On a positioner's upright, a servo motor must be held in line with the reducer that it drives, and the reducer's grease kept in. From the upright's outer face, which has four M8 threads on a 212 circle, the reducer's case stands out 18.5 mm, 190 across, with an O-ring 13.5 mm out; the motor's face must lie at 38.45, with a 110 mm pilot, four M8 on a 145 circle and its own O-ring. The motor weighs 8.2 kg, reacts with 19.2 N m at most, and is 130 mm square, and grease must be filled past its sides; 200 are needed yearly.

Both pilots must share one axis, so the part is a round cup, turned from thick aluminium tube with both bores in one chucking. The loads are small, and aluminium carries them easily.

The outside is 230 mm, which leaves 4.5 mm beyond the M8 holes. The 190 mm bore also seals, so its mouth opens at 20 degrees over 2.5 mm and the O-ring is not cut on entry.

The floor is 18 mm thick. The motor's threads are blind, 12 mm deep, and their drill points stop about 2 mm short of the grease.

Two M10 ports go through the floor on a 160 circle. They lie 15 mm outside the motor's sides, so a 14 mm grease coupler passes.

The model, in CadQuery:

```python
"""Tilt flange. z = 0 is the reducer's seat, so the upright's outer face lies at z = -17.55, and the motor's at z = -56."""

import math
import cadquery as cq

PLATE_19 = 19.05
DRILL_POINT = 140
WELD_STOCK = 1.5
SEAL_LEAD = (2.5, 20)  # length and angle of the lead-in of a bore that an O-ring is pushed into
PITCH = {3: 0.5, 4: 0.7, 5: 0.8, 6: 1, 8: 1.25, 10: 1.5, 12: 1.75, 16: 2}
TAP_DRILL = {3: 2.5, 4: 3.3, 5: 4.2, 6: 5, 8: 6.8, 10: 8.5, 12: 10.2, 16: 14}
CLEAR = {3: 3.4, 4: 4.5, 5: 5.5, 6: 6.6, 8: 9, 10: 11, 12: 13.5, 16: 18}
FACED_T = PLATE_19 - WELD_STOCK

# AC servo motor, 130 frame
PILOT = 110
CIRCLE = 145
SCREW = 8

# cycloidal reducer, size 80
BODY = 190
DEPTH = 36
MOTOR_AT = 56  # the motor's face, under the seat
MOTOR_TAP = 12  # blind, so that no grease passes
PORT = (160, 10)  # circle and thread of the two grease ports; a grease gun's coupler, 14 across, passes the motor

OD = 230
EDGE = 1
UPRIGHT_CIRCLE, UPRIGHT_SCREW = 212, 8


def flare(length, angle):
    return length * math.tan(math.radians(angle))


floor = -DEPTH - 2
mouth = BODY + 2 * flare(*SEAL_LEAD)

# The cup between the upright's plate and the motor
cup = (
    cq.Workplane("XZ")
    .polyline([
        (PILOT / 2 + 0.5, -MOTOR_AT),
        (OD / 2 - EDGE, -MOTOR_AT),
        (OD / 2, -MOTOR_AT + EDGE),
        (OD / 2, -FACED_T - EDGE),
        (OD / 2 - EDGE, -FACED_T),
        (mouth / 2, -FACED_T),
        (BODY / 2, -FACED_T - SEAL_LEAD[0]),
        (BODY / 2, floor),
        (PILOT / 2, floor),
        (PILOT / 2, 0.5 - MOTOR_AT),
    ])
    .close()
    .revolve(360, (0, 0, 0), (0, 1, 0))
)

# A blind tapped hole, with its drill's point
drill_r = TAP_DRILL[SCREW] / 2
drill_depth = MOTOR_TAP + 2 * PITCH[SCREW] + 0.5
motor_tap = (
    cq.Workplane("XZ")
    .polyline([
        (0, 0),
        (SCREW / 2, 0),
        (SCREW / 2, -MOTOR_TAP),
        (drill_r, -MOTOR_TAP),
        (drill_r, -drill_depth),
        (0, -drill_depth - drill_r / math.tan(math.radians(DRILL_POINT / 2))),
    ])
    .close()
    .revolve(360, (0, 0, 0), (0, 1, 0))
    .val()
)

# All holes start on the motor's face
face = cq.Workplane(cq.Plane((0, 0, -MOTOR_AT), (1, 0, 0), (0, 0, -1)))

result = (
    cup.copyWorkplane(face)
    .polarArray(UPRIGHT_CIRCLE / 2, 45, 360, 4)
    .hole(CLEAR[UPRIGHT_SCREW])
    .polarArray(CIRCLE / 2, 45, 360, 4)
    .cutEach(lambda loc: motor_tap.moved(loc), True)
    .polarArray(PORT[0] / 2, 90, 360, 2)
    .hole(PORT[1])
)
```
